Four planets in the last gear stage of a robot joint each turn on a pin. The pin is also the needles' inner race.

Stations run rearward from the output carrier's face.

- Output carrier: blind hole 6 H7, 6.8 mm deep, in aluminium.
- Back plate: aluminium, from 10.8 to 13.3 mm, hole 5 mm, with a 90° countersink of 6.2 mm on the planet's side. It goes on last.
- Between them: a needle cage 6 × 9 × 10 mm with 7.8 mm needles, and a 0.3 mm shim at each end.
- Another part turns at 13.6 mm.
- The pins' radius is 19.2 mm; the four together pass 120 N m at peak, in both directions.
- The pin must not work its way out.
- 6,000 a year.

Each pin carries 120 / (4 × 0.0192) = 1,560 N, and needles roll directly on it. That calls for 100Cr6, turned from bar, hardened through and ground.

The race is 6.02 mm and runs on into the carrier as the press fit, so one diameter does both jobs. The rear end is 4.98 mm and slides into the back plate, which can therefore be fitted last. A 45° cone joins the two and lies in the plate's countersink. Once the plate is on, the pin is shut in.

A 3 mm bore runs through. It lightens the pin and lets air out of the blind hole during pressing. Taken as a beam on 11.4 mm supports, the pin sees 1,560 × (11.4 / 4 − 7.8 / 8) = 2,900 N mm, or about 145 MPa, which is low for hardened steel.

At 20 mm long, it ends 0.4 mm short of the turning part.

The part in CadQuery (millimetres):

```python
"""Second planet pin. Pressed into the output carrier; its thinner end slides into the back plate, whose countersink shuts it in.

z = 0 is the pin's rear end, 13.2 mm behind the output carrier's face, and z runs toward the carrier.
BACK_AT and PIN2_AT are measured forward from the joint's rear face, which lies 45 mm behind the carrier's face.
"""

import cadquery as cq

EDGE = 0.3
SNUG = 0.02
PIN2_D = 6
PLANET_PIN_PRESS = 0.02
PLANET_PIN_BORE = 3
RACE2_D = PIN2_D + PLANET_PIN_PRESS
BACK_AT = 31.7
BACK_T = 2.5
PIN2_AT = 31.8
PIN2_L = 20
PIN2_SEAT_D = 5

PIN2_END_D, RACE2_FROM = PIN2_SEAT_D - SNUG, BACK_AT + BACK_T - PIN2_AT
PIN2_END_L = RACE2_FROM - (RACE2_D - PIN2_END_D) / 2
PIN2_SECTION = [
    (PLANET_PIN_BORE / 2, 0),
    (PIN2_END_D / 2 - 0.2, 0), (PIN2_END_D / 2, 0.2),
    (PIN2_END_D / 2, PIN2_END_L), (RACE2_D / 2, RACE2_FROM),
    (RACE2_D / 2, PIN2_L - EDGE), (RACE2_D / 2 - EDGE, PIN2_L),
    (PLANET_PIN_BORE / 2, PIN2_L)]

result = cq.Workplane("XZ").polyline(PIN2_SECTION).close().revolve(360, (0, 0, 0), (0, 1, 0))
```
